A sheet-metal filter box hangs on the outside of an instrument's side panel. One bracket inside each of its two cheeks joins it to the panel. With two in a machine, 1,200 are needed a year.

Datum: the panel's outer face, the cheek's inner face, and a level line through the bracket's middle.

- Panel screws: M4, from inside the machine, 12.1 mm in from the cheek, 37.5 mm above and below the line.
- Cheek screws: M4, from outside, 38 mm out from the panel. On the left they are at +26.5, -26.5 and -57.5 mm; on the right at the same heights.
- Once the box is on, nobody can reach behind either face.
- A filter tray begins 22.7 mm in from the cheek. The box's front is 50 mm from the panel, and 140 mm high.
- Load: about 25 N, plus knocks. Solvent vapour passes inside.

Both screws arrive from sides where no nut can be held, so the bracket must carry the threads itself. An angle of 1.9 mm DC01, laser-cut and bent, takes self-clinching M4 nuts in 5.4 mm holes. It is hidden inside the box, so zinc plating is enough.

The leg on the panel is 21 mm wide, which stays 1.7 mm clear of the filter tray. The leg along the cheek stands out 46 mm. That leaves 8 mm of metal beyond the screw line at 38 mm and stays behind the box's front.

One rail serves both sides by being turned end for end. For this the cheek leg has four holes, at ±26.5 and ±57.5 mm, of which each side uses three. The panel's two holes are already symmetrical. The length of 129 mm leaves 7 mm from the outermost hole's centre to the end.

The model, in build123d:

```python
"""Filter rail: y is up from the level line, z out from the panel, -x in from the cheek.

CHEEK_SCREW_Y and RAIL_SCREW_Y count from the middle of the box's front, which lies RAIL_MID below that line.
"""

from build123d import *

FRONT = Rot(0, 90, 0)
SIDES = (-1, 1)
CLINCH = {3: 4.2, 4: 5.4}  # holes for self-clinching nuts
SHEET = 1.9
BEND_R = 1.9
RAIL_MID, RAIL_L, RAIL_LEGS, RAIL_OUT = 5.5, 129, (21, 46), 38
CHEEK_SCREW_Y, RAIL_SCREW_Y = (-52, -21, 32), (-32, 43)
STANDING = (Align.CENTER, Align.CENTER, Align.MIN)
ORIGIN = (Location(),)


def boss(d, z0, z1, at=ORIGIN, mode=Mode.ADD):
    with Locations(*[p * Pos(0, 0, z0) for p in at]):
        Cylinder(d / 2, z1 - z0, align=STANDING, mode=mode)


def bore(d, z0, z1, at=ORIGIN):
    boss(d, z0, z1, at, Mode.SUBTRACT)


def outline(points):
    """A face through (x, y); a third number chamfers that corner, or rounds it if it is negative."""
    with BuildSketch() as sketch:
        Polygon(*[p[:2] for p in points], align=None)
        for x, y, size in [p for p in points if len(p) > 2]:
            corner = sketch.vertices().sort_by_distance((x, y, 0))[0]
            chamfer(corner, size) if size > 0 else fillet(corner, -size)
    return sketch.sketch


def prism(face, z0, z1, at=ORIGIN, mode=Mode.ADD):
    for place in at:
        extrude(place * Pos(0, 0, z0) * face, z1 - z0, dir=Plane(place).z_dir, mode=mode)


def wall_section(points, t, radius=BEND_R):
    """Section of sheet along a line of points, the metal on its left; radius is inside the bends."""
    line = [Vector(p) for p in points]
    lefts = [(b - a).normalized().rotate(Axis.Z, 90) for a, b in zip(line, line[1:])]
    near, far = [], []
    for k, p in enumerate(line):
        before, after = lefts[max(k - 1, 0)], lefts[min(k, len(lefts) - 1)]
        q, turn = p + (before + after) * (t / (1 + before.dot(after))), before.cross(after).Z
        near.append((p.X, p.Y, -radius - t * (turn > 0)) if abs(turn) > 1e-6 else (p.X, p.Y))
        far.append((q.X, q.Y, -radius - t * (turn < 0)) if abs(turn) > 1e-6 else (q.X, q.Y))
    return outline(near + far[::-1])


ALONG_Y = [Plane.ZX.location]

heights = sorted({s * (y - RAIL_MID) for y in CHEEK_SCREW_Y for s in SIDES})
with BuildPart() as part:
    prism(wall_section([(RAIL_LEGS[1], 0), (0, 0), (0, -RAIL_LEGS[0])], SHEET), -RAIL_L / 2, RAIL_L / 2, ALONG_Y)
    bore(CLINCH[4], -SHEET, 0, [Pos(0, y, RAIL_OUT) * FRONT for y in heights])
    bore(CLINCH[4], 0, SHEET, [Pos(SHEET - 14, y - RAIL_MID, 0) for y in RAIL_SCREW_Y])

result = part.part
```
